Engine oil and coolant of a generator set are drained from outside its skid, each through one of these unions in a 6 mm mild-steel side web with a 21.5 mm hole. On the outside it takes a G1/2 ball valve or blanking cap, whose thread is 13 mm deep and whose face closes up to the web; on the inside a braided hose of 19 mm bore arrives square to the web, ends 12 mm from the web's inner face and has a 9 mm ear clip centred 24 mm from it. The liquid is hot and runs out by gravity, but behind its closed cap the coolant stands at up to 1.2 bar: 1 bar from the radiator cap and 0.2 from its own height. A fitter's spanner on the valve must not turn the union, and 600 are needed a year.

One piece has to carry a pipe thread, a hose tail and the spanner's torque, so I turn it from S235 bar, which also welds to the web.

A collar 32 mm across and 8 mm thick lies on the web's inner face. It overlaps the 21.5 mm hole by 5 mm all round and gives the weld an edge to run along; that weld seals the hole and stops the union from turning.

The G1/2 end is 18 mm long from the collar. The web takes 6 mm, so 12 mm enter the valve's 13 mm thread, and the valve meets the web before the union bottoms.

The tail is 18 mm in diameter with two barbs of 20 mm, which stretch the 19 mm hose. It is 42 mm long and the hose covers 38 mm of it. The clip sits on the plain 22 mm between barbs and collar, so the hose would have to drag its clamped end over both barbs to come off. The coolant's 1.2 bar pushes it that way with only 38 N (0.12 N/mm2 on a 20 mm circle). A 13 mm bore leaves 2.5 mm of wall in the tail.

CAD program (FreeCAD, mm):

```python
"""Drain union."""

import FreeCAD as App
import Part
from FreeCAD import Vector

Z = Vector(0, 0, 1)
G_HALF = 20.955


def turned(profile):
    """Revolves (radius, length) points about the Z axis."""
    points = [Vector(r, 0, z) for r, z in profile]
    section = Part.Face(Part.makePolygon(points + points[:1]))
    return section.revolve(Vector(0, 0, 0), Z, 360)


UNION_OUTSIDE = [(9, -50), (10, -42), (9, -40), (10, -32), (9, -30), (9, -8), (16, -8), (16, 0), (G_HALF / 2, 0), (G_HALF / 2, 16.5), (9, 18)]
UNION_BORE = 13

# hose tail inside the skid, G1/2 through the web
union = turned([(UNION_BORE / 2, UNION_OUTSIDE[0][1]), *UNION_OUTSIDE, (UNION_BORE / 2, UNION_OUTSIDE[-1][1])])

result = union
Part.show(result)
```
